The pad wheels of our window robot are ABS, and ABS on a steel shaft won't last, so each needs a hub. We use two per robot, 100,000 a year.

Measure down from the shaft bearing's underside. The bearing's inner ring, 8 to 10.5 mm in diameter, is what the hub must press against. The shaft below it is a 6 mm square with corners rounded to 8 mm, and ends at 7.5 mm with an M3 thread. The wheel's plastic surrounds the hub from 1.1 to 6.1 mm, out to 11.5 mm radius. Nothing may hang lower than 14 mm, screw head included, or it nears the cloth. The hub passes 2.5 N m either way and 60 N of upward thrust, in wet air.

Clamping through plastic would loosen as it creeps, so the hub makes the joint steel on steel. One M3 screw draws it up against the bearing's inner ring. The socket is 0.2 mm deeper than the shaft is long, so the screw clamps on the bearing and not on the shaft's end. The upper face is 10.2 mm across, to stay on the inner ring.

The ABS is moulded round a flange, 20 mm across and 2 mm thick, with 12 round notches. At 2.5 N m each notch carries about 22 N on some 2.8 mm², or 8 MPa, which ABS can bear. The flange also takes the thrust.

The body is 11.2 mm across, which leaves 1.5 mm of metal at the corners of the 6.05 mm socket. Socket and notches all run along the axis, so the hub is pressed from stainless powder and sintered, with no cutting.

CAD program (build123d, mm):

```python
"""Wheel hub. The wheel is moulded round its toothed flange. The wheel screw draws it, steel on steel, against the lower bearing's inner ring.
Heights count upward from the window's glass; the underside of that bearing, from which the brief measures down, lies at z = 17."""

import math
from build123d import *

DRAFT = 0.6
SCREW_HOLE = 3.4
BEARING = (8, 16, 5)
LOWER_BEARING_Z = 17
SHAFT_Z = 9.5
WHEEL_SQUARE = 6
INSERT_Z, INSERT_R, SPLINE_Z, SPLINE_R, SPLINES = 7.7, 5.6, (12.4, 14.4), 10, 12  # the wheel's steel hub
BASE = (Align.CENTER, Align.CENTER, Align.MIN)


def slope(height, draft=DRAFT):
    """How far a drafted wall leans over that height."""
    return height * math.tan(math.radians(draft))


def posts(places, r, z0, z1, mode=Mode.ADD, draft=DRAFT):
    """Round posts or holes of radius r at z0, narrowing toward z1."""
    ends = (r, r - slope(abs(z1 - z0), draft))[:: 1 if z1 > z0 else -1]
    with Locations(*[(x, y, min(z0, z1)) for x, y in places]):
        if draft:
            Cone(*ends, abs(z1 - z0), align=BASE, mode=mode)
        else:
            Cylinder(r, abs(z1 - z0), align=BASE, mode=mode)


def holes(places, d, z0, z1, lead_in=0.0):
    """Straight holes from z0 to z1, with a chamfer at their mouth, z0."""
    posts(places, d / 2, z0, z1, Mode.SUBTRACT, 0)
    if lead_in:
        posts(places, d / 2 + lead_in, z0, z0 + math.copysign(lead_in, z1 - z0), Mode.SUBTRACT, 45)


def profile(points):
    """An upright section through (radius, height) points; a third number rounds that corner."""
    with BuildSketch() as section:
        Polygon(*[p[:2] for p in points], align=None)
        for r, z, radius in (p for p in points if len(p) == 3):
            fillet(section.vertices().sort_by_distance((r, z, 0))[0], radius)
    return Plane.XZ * section.face()


def turned(points, mode=Mode.ADD):
    revolve(profile(points), Axis.Z, mode=mode)


def square_bore(flats, d):
    with BuildSketch() as bore:
        Rectangle(flats, flats)
        Circle(d / 2, mode=Mode.INTERSECT)
    return bore.face()


def spline_outline():
    with BuildSketch() as outline:
        Circle(SPLINE_R)
        with PolarLocations(SPLINE_R + 0.1, SPLINES):
            Circle(1.5, mode=Mode.SUBTRACT)
        fillet(outline.vertices(), 0.4)
    return outline.face()


def hub_socket():
    return square_bore(WHEEL_SQUARE + 0.05, BEARING[0] + 0.1)


hollow = True

top, floor = LOWER_BEARING_Z, SHAFT_Z - 0.2
with BuildPart() as hub:
    turned([(0, INSERT_Z), (INSERT_R, INSERT_Z), (INSERT_R, top - 0.3), (INSERT_R - 0.2, top - 0.3), (INSERT_R - 0.5, top), (0, top)])
    extrude(Pos(0, 0, SPLINE_Z[0]) * spline_outline(), SPLINE_Z[1] - SPLINE_Z[0], dir=(0, 0, 1))
    if hollow:
        extrude(Pos(0, 0, floor) * hub_socket(), top - floor, dir=(0, 0, 1), mode=Mode.SUBTRACT)
        posts([(0, 0)], WHEEL_SQUARE / 2 + 0.4, top, top - 0.4, Mode.SUBTRACT, 45)
        holes([(0, 0)], SCREW_HOLE, INSERT_Z, floor)

result = hub.part
```
